Under each steering servo of an indoor rover, a bearing carries the wheel's shaft. This part ties that bearing to the feet of two side plates. Datum: the steering axis and the plane of the feet.

- Four M3 threads in the feet, at x = ±13.65, y = ±12 mm.
- Bearing 12 x 21 x 5 mm, with its upper face 1.5 mm below the feet. A shaft clip 17.7 mm across turns directly above it.
- The servo's spline sets where the shaft stands. The part must follow it by up to 0.4 mm before it is fixed.
- The shaft has a 25.4 mm flange, which starts 8 mm below the feet.
- Loads: 24 N upward from the wheel, 220 N sideways; when the rover is lifted, the wheel hangs on it with about 6 N.
- Twelve are needed a year.

The bearing needs a true round seat and the feet need four small pads, so the part is a boss with four arms, milled from 6061 plate with the seat bored.

The seat opens downward. The wheel's push then drives the bearing's outer ring against a 1.5 mm lip instead of out of its hole. The lip's bore is 19 mm: it clears the 17.7 mm clip and still leaves a 1 mm land on the ring. The seat is 0.01 mm tight, and retaining compound holds the ring when the wheel hangs.

A 25 mm boss leaves 2 mm of wall round the bearing and ends 6.5 mm below the feet, 1.5 mm above the shaft's flange. The arms are 3 mm thick. Their holes are 4 mm for M3 screws, so the plate can shift 0.5 mm any way while the spline centres it, and only then is it tightened.

CAD program (CadQuery, mm):

```python
"""Bearing plate, drawn upside down: z = 0 is the plane of the feet, and z points down from it, along the steering axis."""

import math
import cadquery as cq

LEAD_IN, BEARING_GRIP = 0.4, 0.01  # N7 housings grip their bearings by this much, and k5 shafts by half of it
CHANNEL = 38.1
CHANNEL_WALL = 2.3
INSIDE = CHANNEL / 2 - CHANNEL_WALL - 0.1  # half the width of what slides into a channel
CAGE_T = 6
CAGE_LEG_Y = 12
CAGE_X = INSIDE - CAGE_T / 2
STEER_BEARING = (12, 21, 5)
BEARING_PLATE_T, BEARING_BOSS_D, BEARING_LIP, BEARING_LIP_D = 3, 25, 1.5, 19
BEARING_EAR, BEARING_EAR_HOLE = 7, 4  # wide holes: the shaft centres the plate on the spline before its screws go in


def spider(boss_d, half_x, half_y, arm_w, radius, thickness):
    """A round boss with four arms that end in screw ears."""
    length = 2 * math.hypot(half_x, half_y) + arm_w
    angle = math.degrees(math.atan2(half_y, half_x))
    body = cq.Workplane("XY").circle(boss_d / 2).extrude(thickness)
    for way in (1, -1):
        body = body.union(cq.Workplane("XY").slot2D(length, arm_w, way * angle).extrude(thickness))

    def inside_corner(edge):
        """Whether an upright edge lies where an arm meets the boss."""
        c = edge.Center()
        return abs(math.hypot(c.x, c.y) - boss_d / 2) < 0.01 and abs(c.y) > 1

    return body.edges("|Z").filter(inside_corner).fillet(radius)


BEARING_BOSS_H = BEARING_LIP + STEER_BEARING[2]
BEARING_SEAT_D = STEER_BEARING[1] - BEARING_GRIP
BEARING_MOUTH_D = STEER_BEARING[1] + 2 * LEAD_IN

plate = spider(BEARING_BOSS_D + 1, CAGE_X, CAGE_LEG_Y, BEARING_EAR, 3.2, BEARING_PLATE_T)
plate = plate.union(cq.Workplane("XY").circle(BEARING_BOSS_D / 2).extrude(BEARING_BOSS_H))

result = (
    plate
    .faces(">Z").workplane(origin=(0, 0, 0))
    .cboreHole(BEARING_LIP_D, BEARING_SEAT_D, STEER_BEARING[2])
    .faces(">Z").edges(cq.selectors.RadiusNthSelector(0))
    .chamfer((BEARING_MOUTH_D - BEARING_SEAT_D) / 2)
    .faces("<Z").workplane(origin=(0, 0, 0))
    .rarray(2 * CAGE_X, 2 * CAGE_LEG_Y, 2, 2)
    .hole(BEARING_EAR_HOLE)
)
```
